- Purpose: closes the hub of a small quadcopter, ties its posts together and carries the radio antenna.
- Datum: craft centre, arms along ±x and ±y.
- Twelve M3 posts below: at (±23, ±23) mm, and in pairs 42.5 mm out on each arm's line, 5.5 mm either side. Screw heads are 5.7 mm across.
- Antenna socket at (32.5, 0): shank 6.35 mm across, with a flat 2.6 mm from its axis facing the centre. A 9 mm flange bears on top and a 9 mm washer below. It mustn't turn.
- Power plug, 10 mm wide, flush with the post tops, centred at (19.5, -33.6): must be held down.
- Propeller discs turn at this height, 54.5 mm from the centre on each arm's line.
- A warning lamp on the board below, near the centre, must be seen.
- Weight matters. Make 20 a year.

The propellers set the reach. The plate measures 94 mm over its tips, so each tip ends 47 mm out, 7.5 mm short of the disc.

It is routed from 1.5 mm phenolic laminate, which is light and doesn't screen the antenna. The sides between the tips are only slightly hollow, at R135. They stay 37 mm from the centre, which leaves 3 mm outside the corner screw holes and covers about half of the power plug's length, which holds it down.

A 51 mm window shows the lamp and saves about 4 g. It still leaves 2.5 mm between its edge and the antenna's washer.

The antenna hole is a D, 6.5 mm across with its flat 2.75 mm from the axis. The flat stops the socket turning while its nut is tightened. Three spare 3 mm holes lie at the same radius on the other arm lines.

CAD program (FreeCAD, mm):

```python
"""Top plate."""

import math
import FreeCAD as App
import Part
from FreeCAD import Vector

ARMS = {"rear right": 0, "front right": 90, "front left": 180, "rear left": 270}
PLATE = 1.5
M3_CLEAR = 3.2
ROOT_R, ROOT_PITCH = 42.5, 11
CORNER = 23
SPARE_R = 32.5
STAR_R = 47
TOP_TIP_W, TOP_SIDE_R = 19, 135
STAR_CORNER_R = 0.5
WINDOW_D = 51
SPARE_D = 3
SMA_CLEAR, SMA_CLEAR_FLAT, SMA_CLEAR_R = 6.5, 2.75, 2  # D hole


def turned(point, angle):
    """A point, or a hole, carried round the craft's middle."""
    c, s = math.cos(math.radians(angle)), math.sin(math.radians(angle))
    return (point[0] * c - point[1] * s, point[0] * s + point[1] * c, *point[2:])


def on_each_arm(*points):
    return [turned(p, angle) for angle in ARMS.values() for p in points]


ROOT_PAIR = [(ROOT_R, -ROOT_PITCH / 2), (ROOT_R, ROOT_PITCH / 2)]
ROOTS = on_each_arm(*ROOT_PAIR)
CORNERS = on_each_arm((CORNER, CORNER))
SPARES = on_each_arm((SPARE_R, 0))[1:]


def upright(edge):
    return edge.BoundBox.ZLength > PLATE / 2


def star(tip_w, side_r):
    """Four square tips with hollow sides between them."""
    half_chord = (STAR_R - tip_w / 2) / math.sqrt(2)
    hollow = side_r - math.sqrt(side_r**2 - half_chord**2)
    m = (STAR_R + tip_w / 2) / 2 - hollow / math.sqrt(2)
    edges = []
    for angle in ARMS.values():
        a, b, mid, c = (
            Vector(*turned(p, angle))
            for p in ((STAR_R, -tip_w / 2), (STAR_R, tip_w / 2), (m, m), (tip_w / 2, STAR_R))
        )
        edges.append(Part.LineSegment(a, b).toShape())
        edges.append(Part.Arc(b, mid, c).toShape())
    solid = Part.Face(Part.Wire(edges)).extrude(Vector(0, 0, PLATE))
    return solid.makeFillet(STAR_CORNER_R, [e for e in solid.Edges if upright(e)])


def hole(point, d):
    return Part.makeCylinder(d / 2, PLATE, Vector(*point))


holes = [hole((0, 0), WINDOW_D)]
holes += [hole(p, M3_CLEAR) for p in ROOTS + CORNERS]
holes += [hole(p, SPARE_D) for p in SPARES]

flat_x = SPARE_R - SMA_CLEAR_FLAT
keyed = hole((SPARE_R, 0), SMA_CLEAR).common(
    Part.makeBox(SMA_CLEAR, 2 * SMA_CLEAR, PLATE, Vector(flat_x, -SMA_CLEAR, 0))
)
keyed = keyed.makeFillet(
    SMA_CLEAR_R,
    [e for e in keyed.Edges if upright(e) and abs(e.CenterOfMass.x - flat_x) < 0.01],
)
holes.append(keyed)

plate = star(TOP_TIP_W, TOP_SIDE_R).cut(holes)

result = plate
Part.show(result)
```
